We need the rear end of a toy car, 100,000 a year, which also carries the car's hinged roof. Take x from the centre plane, and y (backward) and z (toward the underside) from the rear axle. The chassis skirts have inner faces at x ±9.6. Bosses 6.6 mm across at +x, the car's right, and 4.4 at −x, its left, reach in at y 2.4, z −7.4, end 1.1 mm apart and are joined by a 2 mm screw. Pegs 2.4 mm across stand inward to x ±7.3 at y −6.5, z −9.2. The roof turns on an axis at y 9.3, z −21.7. Its two eyes fill x 10.1 to 12.5 on each side, and each turns on a steel pin 2 mm across and 6 long, with a 3 mm head and a knurl beside the head. The rear wheels are 19 mm across. Expect drops onto this end.

Two jobs meet here: a firm hold on the chassis, and a hinge whose pins can't creep out. The piece is an ABS moulding with a 1.4 mm skin, drawn backward.

For the chassis, two tabs lie inside the skirts and slip over the bosses and pegs. A middle web, 1.1 mm thick at the screw, is clamped as the bosses close.

For the hinge, a solid lug on each side starts 0.15 mm outside the roof's eye. Its hole is 1.98 mm for a 2 mm pin, and the knurl bites into the plastic under the head. The head sits in a 3.3 mm recess whose floor is at x 15.9, so the pin's tip reaches x 9.9 and passes right through the eye. About 3 mm of lug grips it. Slides form these holes, since they lie across the draw. Lamps and bumper grooves are only 0.35 mm deep, which leaves the skin over 1 mm thick.

The part in CadQuery (millimetres):

```python
"""Tail. Here y starts 29 mm ahead of the rear axle; z starts at the axle. LEFT is +x, which is the car's right."""

import math
import cadquery as cq

WALL = 1.4
CORE_DRAFT = 0.6  # bosses, ribs and bores
GAP = 0.15  # between neighbouring shells
RELIEF = 0.35  # depth of windows, lamps and door seams
SEAM = 0.45
PEG_HOLE_D = 2.55
CLEAR_D = 2.3
BOSS_D, WELL_BOSS_D = 4.2, 6.4
FRAME_SCREWS = [(-25, -7.4), (21.8, 0.4), (31.4, -7.4)]
TAIL_PEG = (22.5, -9.2)
TAB_IN, TAB_OUT = 8.1, 9.5  # tabs of the nose and tail lie against the skirts
WEB_HALF = 0.55  # their middle webs are clamped between the frame's bosses
ROOF_AT, ROOF_PIVOT = (43.5, -26.3), (-4.9, 4.9)  # the roof's origin, and from there its hinge, cranked down (+z) inside the tail
ROOF_PIN_HEAD_D = 3.0
ROOF_PIN_X = 15.9
ROOF_HOLE_D = 1.98
TAIL_SKIN = [
    (-30, (9, 45.9, 5), (14.9, 45.6, 1), (15.4, 32)),
    (-23.5, (10, 47.2, 5), (15.6, 46.2, 2), (16.2, 32)),
    (-17, (11, 51, 5), (17.4, 48.6, 3), (18.8, 32)),
    (-9, (11, 52.6, 5), (18.9, 50, 3), (20.2, 32)),
    (-6, (11, 51.8, 5), (19.2, 49.4, 3), (20.4, 32)),
    (0, (11, 52.2, 5), (19.4, 49.8, 3), (20.6, 32)),
    (6, (11, 51.2, 5), (19.2, 48.8, 3), (20.4, 32))]
TAIL_PROFILE = [(56, 4), (43.4, 4.4), (43.4, 2), (41, 0.5), (40.2, -5), (36.4, -9.5, 0.5), (42.5, -14, 2), (40.4, -18.6, 1), (36.1, -19, 2.4), (36.1, -24.2, 2.4), (46, -23.6), (56, -22)]
KNUCKLE_X = (10.1, 12.5)
LUG_X = KNUCKLE_X[1] + GAP
LEFT, RIGHT = 1, -1
TORSO_PITCH = -3.5


def outline(plane, corners):
    """A polygon on a workplane, whose corners (u, v, radius) are rounded."""
    points = [cq.Vector(*c[:2]) for c in corners]
    count = len(points)
    ways = [points[(k + 1) % count] - points[k] for k in range(count)]
    reach = [(c[2] if len(c) > 2 else 0) * math.tan(ways[k - 1].getAngle(ways[k]) / 2) for k, c in enumerate(corners)]
    wire = plane.moveTo(*(points[0] + ways[0].normalized() * reach[0]).toTuple()[:2])
    for k in [*range(1, count), 0]:
        wire = wire.lineTo(*(points[k] - ways[k - 1].normalized() * reach[k]).toTuple()[:2])
        if reach[k]:
            wire = wire.tangentArcPoint((points[k] + ways[k].normalized() * reach[k]).toTuple()[:2], relative=False)
    return wire.close()


def inset(corners, by):
    """The polygon moved inward by one distance for each side."""
    following = corners[1:] + corners[:1]
    hand = math.copysign(1, sum(a[0] * b[1] - b[0] * a[1] for a, b in zip(corners, following)))
    normals = [cq.Vector(a[1] - b[1], b[0] - a[0]).normalized() * hand for a, b in zip(corners, following)]
    moved = []
    for k, c in enumerate(corners):
        before, after = normals[k - 1], normals[k]
        shift = (before + after) * ((by[k - 1] + by[k]) / 2 / (1 + before.dot(after)))
        shift += (after - before) * ((by[k] - by[k - 1]) / 2 / max(1 - before.dot(after), 0.3))
        moved.append((c[0] + shift.x, c[1] + shift.y))
    return moved


def box(u0, u1, v0, v1, radius=0):
    return [(u0, v0, radius), (u1, v0, radius), (u1, v1, radius), (u0, v1, radius)]


def side_box(side, u0, u1, v0, v1, radius=0):
    return box(*sorted((side * u0, side * u1)), v0, v1, radius)


def flipped(corners):
    return [(-c[0], *c[1:]) for c in reversed(corners)]


def both_sides(half):
    return flipped(half) + list(half)


def strip(path, width=SEAM):
    """The outline of a narrow groove along a path."""
    points = [cq.Vector(*p) for p in path]
    spans = [(b - a).normalized() for a, b in zip(points, points[1:])]
    sides = [(a + b).cross(cq.Vector(0, 0, width / 2)) * (1 / (1 + a.dot(b))) for a, b in zip(spans[:1] + spans, spans + spans[-1:])]
    there = [(p + s).toTuple()[:2] for p, s in zip(points, sides)]
    back = [(p - s).toTuple()[:2] for p, s in zip(points, sides)]
    return there + back[::-1]


def pad(corners, start, end, draft=0):
    """Extrudes an outline (x, z) from y = start down to y = end; it narrows by the draft."""
    return outline(cq.Workplane("XZ", origin=(0, start, 0)), corners).extrude(start - end, taper=draft)


def eased(rows):
    """Bezier control rows along a skin, three to a span, on curves through the given rows that never overshoot them."""
    flat = [[r[0], *(n for c in r[1:] for n in (*c, 0)[:3])] for r in rows]
    rates = [[(v - u) / (b[0] - a[0]) for u, v in zip(a, b)] for a, b in zip(flat, flat[1:])]
    inner = [[2 * p * q / (p + q) if p * q > 0 else 0 for p, q in zip(a, b)] for a, b in zip(rates, rates[1:])]
    ends = [[1.4 * r - 0.4 * s for r, s in zip(rates[k], inner[k])] for k in (0, -1)]
    slopes, controls = [ends[0], *inner, ends[1]], [flat[0]]
    for a, b, p, q in zip(flat, flat[1:], slopes, slopes[1:]):
        third = (b[0] - a[0]) / 3
        controls += [[u + third * s for u, s in zip(a, p)], [v - third * s for v, s in zip(b, q)], b]
    return [(r[0], [tuple(r[j:j + 3]) for j in range(1, len(r), 3)]) for r in controls]


def section(rows, t):
    """The closed wire across a span of four control rows, at t along it."""
    weights = [(1 - t) ** 3, 3 * t * (1 - t) ** 2, 3 * t ** 2 * (1 - t), t ** 3]
    edges = []
    for patch in zip(*rows):
        points = [sum((p * w for p, w in zip(column, weights)), cq.Vector(0, 0, 0)) for column in zip(*patch)]
        edges.append(cq.Edge.makeBezier(points))
    return cq.Wire.assembleEdges(edges)


def tail_skin(depth=0.0):
    """The car panel's body, lofted through its rows, depth below its surface."""
    stations = [(h, both_sides(corners)) for h, corners in eased(TAIL_SKIN)]
    sections = []
    for k, (h, corners) in enumerate(stations):
        (h0, before), (h1, after) = stations[max(k - 1, 0)], stations[min(k + 1, len(stations) - 1)]
        count, depths = len(corners), []
        for i in range(count):
            j = (i + 1) % count
            side = (cq.Vector(*corners[j][:2]) - cq.Vector(*corners[i][:2])).normalized()
            drift = cq.Vector(*((after[i][n] + after[j][n] - before[i][n] - before[j][n]) / (2 * (h1 - h0)) for n in (0, 1)))
            depths.append(depth * math.hypot(1, side.cross(drift).z))
        points = [cq.Vector(x, y, h) for x, y in inset(corners, depths)]
        ways = [points[(i + 1) % count] - points[i] for i in range(count)]
        blends = [min(c[2], 0.45 * ways[i - 1].Length, 0.45 * ways[i].Length) for i, c in enumerate(corners)]
        curves = []
        for i, p in enumerate(points):
            into, out, j = ways[i - 1].normalized(), ways[i].normalized(), (i + 1) % count
            if blends[i]:
                curves.append([p - into * blends[i], p, p + out * blends[i]])
            curves.append([p + out * blends[i], points[j] - out * blends[j]])
        sections.append(curves)
    # each face gets a surface of its own, so that the sides and rounded corners stay separate
    faces = [cq.Face.makeFromWires(section(sections[:4], 0)), cq.Face.makeFromWires(section(sections[-4:], 1))]
    for k in range(0, len(sections) - 1, 3):
        span = cq.Solid.makeLoft([section(sections[k:k + 4], n / 8) for n in range(9)])
        faces += [face.copy() for face in span.Faces() if face.geomType() != "PLANE"]
    return cq.Workplane(obj=cq.Solid.makeSolid(cq.Shell.makeShell(faces)))


def frame_boss_d(side):
    return WELL_BOSS_D if side == LEFT else BOSS_D


pitch = math.radians(-TORSO_PITCH)
ROOF_HINGE = (
    ROOF_AT[0] + ROOF_PIVOT[0] * math.cos(pitch) - ROOF_PIVOT[1] * math.sin(pitch),
    ROOF_AT[1] + ROOF_PIVOT[0] * math.sin(pitch) + ROOF_PIVOT[1] * math.cos(pitch))


def tab_holes(side, screw, peg):
    return (screw, frame_boss_d(side) + 0.45), (peg, PEG_HOLE_D)


def frame_tabs(root, tip, screw, peg):
    """Two tabs that lie inside the frame's skirts, each on a screw boss and a peg, and a web between them that the screw clamps."""
    half = WEB_HALF + abs(screw[0] - root) * math.tan(math.radians(0.5))
    tabs = pad(box(-half, half, screw[1] - 3.2, screw[1] + 2.2), root, screw[0] - 3, 0.5)
    tabs = tabs.cut(cq.Workplane("YZ").moveTo(*screw).circle(CLEAR_D / 2).extrude(1, both=True))
    for side in (LEFT, RIGHT):
        tab = pad(side_box(side, TAB_IN - 0.4, TAB_OUT + 0.15, screw[1] - 4.8, screw[1] + 4.7), root, tip, CORE_DRAFT)
        for at, d in tab_holes(side, screw, peg):
            hole = cq.Workplane("YZ", origin=(side * (TAB_IN - 0.8), 0, 0)).moveTo(*at).circle(d / 2)
            tab = tab.cut(hole.extrude(side * (TAB_OUT - TAB_IN + 1.2)))
        tabs = tabs.union(tab)
    return tabs


lamp = [(9.5, -16.4, 0.3), (10.5, -13.8, 0.3), (22, -12.8), (22, -17.2)]
marks = [box(-22, 22, -0.6, 2.6), lamp, flipped(lamp), box(-6.5, 6.5, -5, -1.6, 0.4), strip(both_sides([(14.6, -7), (15.4, -12.4)]))]
marks += [side_box(side, 10.5, 13, -12, -8.6, 0.3) for side in (LEFT, RIGHT)] + [strip(both_sides([(8, -20.2), (13.4, -18.2)]))]
marks += [side_box(side, 7.6, 18, z - SEAM / 2, z + SEAM / 2) for side in (LEFT, RIGHT) for z in (-2.2, -4.2)]  # grooves of the bumper

room = tail_skin(WALL)
room = room.cut(cq.Workplane("YZ").polyline([(30, 3.3), (60, 2.6), (60, 9), (30, 9)]).close().extrude(30, both=True))
for side in (LEFT, RIGHT):  # hinge lugs
    room = room.cut(pad(side_box(side, LUG_X - 0.12, 20, -32, ROOF_HINGE[1] + 2.8), 50, 34, 0.6))

# windows, lamps and seams sink into the skin
relief = pad(marks[0], 55, 44)
for corners in marks[1:]:
    relief = relief.union(pad(corners, 55, 44))
relief = relief.cut(tail_skin(RELIEF))

tail = tail_skin().cut(relief)
tail = tail.intersect(outline(cq.Workplane("YZ"), TAIL_PROFILE).extrude(30, both=True))
tail = tail.cut(room)

pin_hole = (
    cq.Workplane("XY", origin=(0, *ROOF_HINGE))
    .polyline([
        (20, 0),
        (20, (ROOF_PIN_HEAD_D + 0.3) / 2),
        (ROOF_PIN_X, (ROOF_PIN_HEAD_D + 0.3) / 2),
        (ROOF_PIN_X, (ROOF_HOLE_D + 0.5) / 2),
        (ROOF_PIN_X - 0.25, ROOF_HOLE_D / 2),
        (LUG_X - 0.5, ROOF_HOLE_D / 2),
        (LUG_X - 0.5, 0)])
    .close()
    .revolve(360, (0, 0, 0), (1, 0, 0))
)
tail = tail.cut(pin_hole).cut(pin_hole.mirror("YZ"))

outside = pad(box(-12, 12, -14, 0), 56, 44).cut(tail_skin(0.9))
tabs = frame_tabs(53, TAIL_PEG[0] - 2.6, FRAME_SCREWS[2], TAIL_PEG).cut(outside)

result = tail.union(tabs)
```
